A driverless pallet truck (200 a year, indoors) needs a shell round the sides and front of its drive end that takes bumps and carries a 70 kg sensor portal. Coordinates are x forward, z from the floor, steering axis at x 350. Both sides, as (x, z): shaft washer, 24 across, (216, 106); circlip access (216, 558); portal dowels, 10 mm, (250, 368), (250, 484); M10 screws (228, 397), (228, 478), (305, 380), (272, 476); cable (285, 428). Left side: charger, M6 (362, 168), (396, 208), cable (396, 172). Front: scanner, M6 at y ±18, z 66, cable y -16, z 104. Inside stand a bulkhead 684 wide and casters at x 345, y ±268, whose 75 mm wheels must stay reachable. A hood takes over above z 229 in front. Load-frame plates outside, at y ±359, end at x 190 above z 94, swing back to 174.5, and must open no finger gap there.

Bumps and portal bolts both ask for plate, so this is 6 mm S235, laser-cut flat and rolled at two corners to 70 mm outside radius. One piece goes round both corners without a seam, and at 696 mm wide it fits the bulkhead.

The sides rise to z 590 at the rear, where the portal's screws and the circlip hole need metal, and slope down to a 228 mm rim in front for the hood. Above z 91 the rear edges stand at x 172, 2.5 mm behind the swinging plates at their furthest, so no gap opens there as seen from the side; below that they step forward to x 224. On its own, though, the bent plate leaves a slot of 359 - 348 = 11 mm beside the swinging plates, and lets a finger in to the rear edge, where the load frame's back wall closes to under 4 mm. So a 25 x 6 mm flat bar is welded outside along each rear edge from z 95 to 590, which narrows the slot to 359 - 354 = 5 mm. Its weld runs along the bar's front edge, at x 197, where it stays out of the slot. The lower edge climbs to 95 mm beside the casters, which leaves their wheels open to the side, and drops to 42 mm across the front.

M10 screws get 12 mm holes, because welded parts never line up exactly. The dowels do the locating, so their 10 mm holes are reamed, and the M6 holes tapped, after welding.

The model, in build123d:

```python
"""Skirt."""

import math
from build123d import *

SIDES = (-1, 1)
COARSE = {4: 4.8, 5: 5.8, 6: 7, 10: 12}  # ISO 273 coarse, where bent or welded pieces meet
SHAFT_PIN = (216, 106)
LINK_RISE = 452
LINK_REAR = (SHAFT_PIN[0], SHAFT_PIN[1] + LINK_RISE)
SKIRT_HALF, SKIRT_T, SKIRT_R, SKIRT_X = 348, 6, 70, (172, 485)  # its rear edges stay behind the side plates over the whole lift
SKIRT_BOTTOM, SKIRT_RIM, SKIRT_NOTCH, SKIRT_STEP_X = 42, 228, 95, 224
SKIRT_KNEE, SKIRT_PEAK = (366, 322), (250, 590)
NOTCH_RAMP, NOTCH_RUN = (15, 12), 65  # length and drop of the caster notch's ramp before the corner; degrees of the corner over which it runs out
INNER_HALF = SKIRT_HALF - SKIRT_T
EDGE_BAR, EDGE_BAR_Z = (25, 6), 95  # flat bars outside the rear edges, and their lower end; they leave a slot of 5 beside the swinging plates
SCANNER_WAY = 18
CHARGER_WAY = 24
SHELF_SCREWS = [(-18, 66), (18, 66)]
SCANNER_CABLE = (-16, 104)
CLIP_WAY = 28  # lets pliers reach the circlips of the upper links
CHARGER_SCREWS, CHARGER_CABLE = [(362, 168), (396, 208)], (396, 172)
POST_X = 285
FOOT_WAY = (POST_X, 428)
FOOT_WAY_D = 30
FOOT_BOLTS, FOOT_STUDS = [(228, 397), (228, 478)], [(305, 380), (272, 476)]
FOOT_DOWELS, DOWEL = [(250, 368), (250, 484)], (10, 24)  # they set the portal plumb


def profile(plane, *corners):
    """A polygon on a plane; a corner (u, v, r) is rounded."""
    edges, ends = [], []
    for a, b, c in zip(corners[-1:] + corners[:-1], corners, corners[1:] + corners[:1]):
        here = Vector(*b[:2])
        back, on = (Vector(*a[:2]) - here).normalized(), (Vector(*c[:2]) - here).normalized()
        r, half = b[2] if len(b) > 2 else 0, math.radians(back.get_angle(on)) / 2
        ends.append((here + back * (r / math.tan(half)), here + (back + on).normalized() * (r / math.sin(half) - r), here + on * (r / math.tan(half)), r))
    for (start, middle, end, r), following in zip(ends, ends[1:] + ends[:1]):
        edges += [Edge.make_three_point_arc(start, middle, end)] if r else []
        edges += [Edge.make_line(end, following[0])] if (following[0] - end).length > 1e-6 else []
    face = Face(Wire(edges))
    return plane * (face if face.normal_at().Z > 0 else -face)


def oblong(plane, centre, size, r=0):
    """A rectangle about a centre, with rounded corners."""
    return profile(plane, *[(centre[0] + a * size[0] / 2, centre[1] + b * size[1] / 2, r) for a, b in ((-1, -1), (1, -1), (1, 1), (-1, 1))])


def span(plane, u, v, r=0):
    """A rectangle from u[0] to u[1] and v[0] to v[1]."""
    return oblong(plane, (sum(u) / 2, sum(v) / 2), (abs(u[1] - u[0]), abs(v[1] - v[0])), r)


def folded(plane, t, r, *path):
    """The section of sheet t thick, bent with inside radius r; the path is one face, and the metal lies to its left."""
    points = [Vector(*p) for p in path]
    left = [(b - a).normalized().rotate(Axis.Z, 90) for a, b in zip(points, points[1:])]
    near, far = [], []
    for point, a, b in zip(points, left[:1] + left, left + left[-1:]):
        turn, other = a.cross(b).Z, point + (a + b) * (t / (1 + a.dot(b)))
        near.append((point.X, point.Y, 0 if abs(turn) < 1e-9 else r + t * (turn > 0)))
        far.append((other.X, other.Y, 0 if abs(turn) < 1e-9 else r + t * (turn < 0)))
    return profile(plane, *near, *far[::-1])


def at_y(y):
    """The plane across y; u is x, v is z, and it extrudes toward -y."""
    return Plane.XZ.offset(-y)


def at_z(z):
    return Plane.XY.offset(z)


def spots(plane, points):
    return [plane.location * Pos(u, v) for u, v in points]


def holes(plane, points, d, depth=None):
    """Holes into the face on this plane, against its normal; without a depth, right through."""
    with Locations(*spots(plane, points)):
        Cylinder(d / 2, depth or 3000, align=(Align.CENTER, Align.CENTER, Align.MAX if depth else Align.CENTER), mode=Mode.SUBTRACT)


rear, front = SKIRT_X
corner, ramp_end = (front - SKIRT_R, SKIRT_HALF - SKIRT_R), SKIRT_NOTCH - NOTCH_RAMP[1]
with BuildPart() as skirt:
    extrude(folded(at_z(SKIRT_BOTTOM), SKIRT_T, SKIRT_R - SKIRT_T, (rear, -SKIRT_HALF), (front, -SKIRT_HALF), (front, SKIRT_HALF), (rear, SKIRT_HALF)), SKIRT_PEAK[1] - SKIRT_BOTTOM)
    extrude(profile(Plane.XZ, (rear, SKIRT_PEAK[1]), (rear, 91, 3), (SKIRT_STEP_X, 84, 4), (SKIRT_STEP_X, SKIRT_BOTTOM), (244, SKIRT_BOTTOM, 12), (300, SKIRT_NOTCH, 14), (corner[0] - NOTCH_RAMP[0], SKIRT_NOTCH, 40),
                    (corner[0], ramp_end), (corner[0], 0), (front + 10, 0), (front + 10, SKIRT_RIM), (SKIRT_KNEE[0], SKIRT_RIM, 6), (*SKIRT_KNEE, 20), (*SKIRT_PEAK, 8)), SKIRT_HALF + 10, both=True, mode=Mode.INTERSECT)
    for s in SIDES:  # along the corner the ramp blends into the lower edge, cut square to the plate
        steps = []
        for k in range(-1, 9):
            a, drop = math.radians(NOTCH_RUN * k / 8), (ramp_end - SKIRT_BOTTOM + 1) * math.sin(math.pi * k / 16)
            radial = Plane((corner[0], s * corner[1], 0), (math.sin(a), s * math.cos(a), 0), (s * math.cos(a), -math.sin(a), 0))
            steps.append(span(radial, (SKIRT_R - 12, SKIRT_R + 6), (0, ramp_end - drop)))
        add(Solid.make_loft([f.outer_wire() for f in steps]) & Solid.make_box(SKIRT_R, 800, 200, Plane((corner[0], -400, 0))), mode=Mode.SUBTRACT)
    for s in SIDES:  # the flat bars, welded on
        extrude(span(at_z(EDGE_BAR_Z), (rear, rear + EDGE_BAR[0]), (s * SKIRT_HALF, s * (SKIRT_HALF + EDGE_BAR[1]))), SKIRT_PEAK[1] - EDGE_BAR_Z)
    holes(Plane.XZ, [SHAFT_PIN], 26)
    holes(Plane.XZ, [LINK_REAR], CLIP_WAY)  # behind the posts
    holes(Plane.XZ, FOOT_DOWELS, DOWEL[0])
    holes(Plane.XZ, FOOT_BOLTS + FOOT_STUDS, COARSE[10])
    holes(Plane.XZ, [FOOT_WAY], FOOT_WAY_D)
    holes(at_y(INNER_HALF), CHARGER_SCREWS, 6, SKIRT_T)
    holes(at_y(INNER_HALF), [CHARGER_CABLE], CHARGER_WAY, SKIRT_T)
    holes(Plane.YZ, SHELF_SCREWS, 6)
    holes(Plane.YZ, [SCANNER_CABLE], SCANNER_WAY)

result = skirt.part
```
